Four joints of a robot arm are zeroed by a sprung feeler on one link that searches for a low point on the next. This part provides that low point.
- It sits in a reamed blind hole, 8 mm across and 12 deep, in cast iron, aluminium or steel. At the tightest place the flat round the hole is 14 across, but on one side the metal ends 3 mm from the hole's axis and slopes away, so the hole is open there for its first 1.5 mm.
- Measured up from that flat, the feeler's tip rests at 5.5 mm and can come down to 1.5. The feeler is 4 mm thick and tapers to a 1 mm flat point.
- The feeler crosses sideways over the hole's axis. It must first slide on a level face, then drop at least 1 mm at one exact line, square to its travel.
- The push is a few newtons. Dust and splashes; no paint on the working face.
- 4,000 a year.

The feeler needs a level face with one sharp low line in it, so I make a small headed pin with a V-groove across the head. It is turned from 303 stainless bar, which cuts freely and stays clean without a coating, and the groove is then milled.

The head is 12 mm across, inside the 14 mm circle of the flat, and 4 high. At the tightest place it overhangs the metal by 3 mm on one side; about 70% of its underside is still carried, which is enough for a push of a few newtons at its middle. Its underside sits on the flat, so the head alone sets the height. The feeler touches after 1.5 mm of travel. The groove is 90° and 2 deep; the 1 mm point stops on its flanks 0.5 above the bottom, a drop of 1.5 mm. Resting on both flanks centres it.

The shank is 8.04 mm for a press fit and 9 long, which leaves 3 mm of the hole for air and chips. The fitter turns the groove to the right direction before pressing.

The part in OpenSCAD (millimetres):

```openscad
// Notch pin.

$fn = 96;

TIGHT = 0.02;  // interference of the press fit on each side; on the diameter it is twice this
NOTCH_DEPTH = 2;
NOTCH_SHANK = 8;
NOTCH_HEAD = 4;
SHANK_LENGTH = 9;
HEAD_DIAMETER = 12;
edge = 0.5;  // chamfer at both ends

module pin() {
    shank_r = NOTCH_SHANK / 2 + TIGHT;
    head_r = HEAD_DIAMETER / 2;
    rotate_extrude()
        polygon([
            [0, -SHANK_LENGTH],
            [shank_r - edge, -SHANK_LENGTH],
            [shank_r, -SHANK_LENGTH + edge],
            [shank_r, 0],
            [head_r, 0],
            [head_r, NOTCH_HEAD - edge],
            [head_r - edge, NOTCH_HEAD],
            [0, NOTCH_HEAD]
        ]);
}

// A 90 degree groove along x, open towards +z.
module notch(half) {
    rotate([90, 0, 90])
        linear_extrude(height = 2 * half, center = true)
            polygon([
                [0, -NOTCH_DEPTH],
                [NOTCH_DEPTH + 1, 1],
                [-NOTCH_DEPTH - 1, 1]
            ]);
}

difference() {
    pin();
    translate([0, 0, NOTCH_HEAD]) notch(20);
}
```
